- Hand lever's foot on the locking plunger of a glass lifter's turntable. It lifts the plunger for a moment when pressed down, and keeps it up hands-free when swung up.
- The plunger's 12 mm stem rises through a flat steel surface. A 6 mm hardened pin crosses the stem 7 mm above that surface and turns loosely in it. The stem ends 6.5 mm above the pin.
- A spring pushes the plunger down with 33 N, rising to about 70 N.
- The plunger is free after 7 mm of lift and hits its roof at 11 mm.
- The lever is an 11 mm rod with an M8 end and a ball knob. It lies about level when locked.
- Outdoors, gloved hands, 300 a year.

Two different lifts come from one block if its faces lie at different distances from the pin. The underside is 7 mm away, so the lever rests level when locked. The nose is 17 mm away: swung up, the block stands on that flat face and holds the plunger 10 mm up. The lower nose corner, rounded to 5 mm, peaks at 10.2 mm on the way over, still under the 11 mm roof. Pressing down rocks it on the tail, 24 mm out, for about 8 mm of lift.

A 12.4 mm slot straddles the stem. Its end, 9.5 mm from the pin, clears the stem's top corner as the cam swings and meets the stem's side at 23° of dip, which stops the lever.

I mill it from C45, 26 mm wide, so 6.8 mm remains each side to grip the pressed-in pin. The M8 hole enters from the tail.

The part in FreeCAD (millimetres):

```python
"""Index cam. Pressed down, its tail lifts the plunger while it is held; raised, it goes over centre and stands on its nose."""

import FreeCAD as App
import Part
from FreeCAD import Vector

CAM_LOW, CAM_HIGH, CAM_NOSE, CAM_TAIL, CAM_WIDTH, CAM_CORNER = 7, 13, 17, 24, 26, 5
CAM_SLOT = 12.4
CAM_SLOT_END = 9.5
CAM_PIN_SEAT = 5.97
CAM_STEM_Z = (CAM_HIGH - CAM_LOW) / 2


def cross_edges(shape):
    """The edges that run the full width along y."""
    return [e for e in shape.Edges if e.BoundBox.YLength > CAM_WIDTH - 0.01]


cam = Part.makeBox(CAM_NOSE + CAM_TAIL, CAM_WIDTH, CAM_LOW + CAM_HIGH, Vector(-CAM_NOSE, -CAM_WIDTH / 2, -CAM_LOW))
cam = cam.makeFillet(CAM_CORNER, [e for e in cross_edges(cam) if e.CenterOfMass.x < 0])
cam = cam.makeFillet(1.5, [e for e in cross_edges(cam) if e.CenterOfMass.x > 0])

slot = Part.makeBox(CAM_SLOT_END + CAM_NOSE, CAM_SLOT, CAM_LOW + CAM_HIGH, Vector(-CAM_NOSE, -CAM_SLOT / 2, -CAM_LOW))
pin_seat = Part.makeCylinder(CAM_PIN_SEAT / 2, CAM_WIDTH, Vector(0, -CAM_WIDTH / 2, 0), Vector(0, 1, 0))
stem = Part.makeCylinder(8 / 2, CAM_TAIL - CAM_SLOT_END, Vector(CAM_SLOT_END, 0, CAM_STEM_Z), Vector(1, 0, 0))
cam = cam.cut(slot).cut(pin_seat).cut(stem)

result = cam
Part.show(result)
```
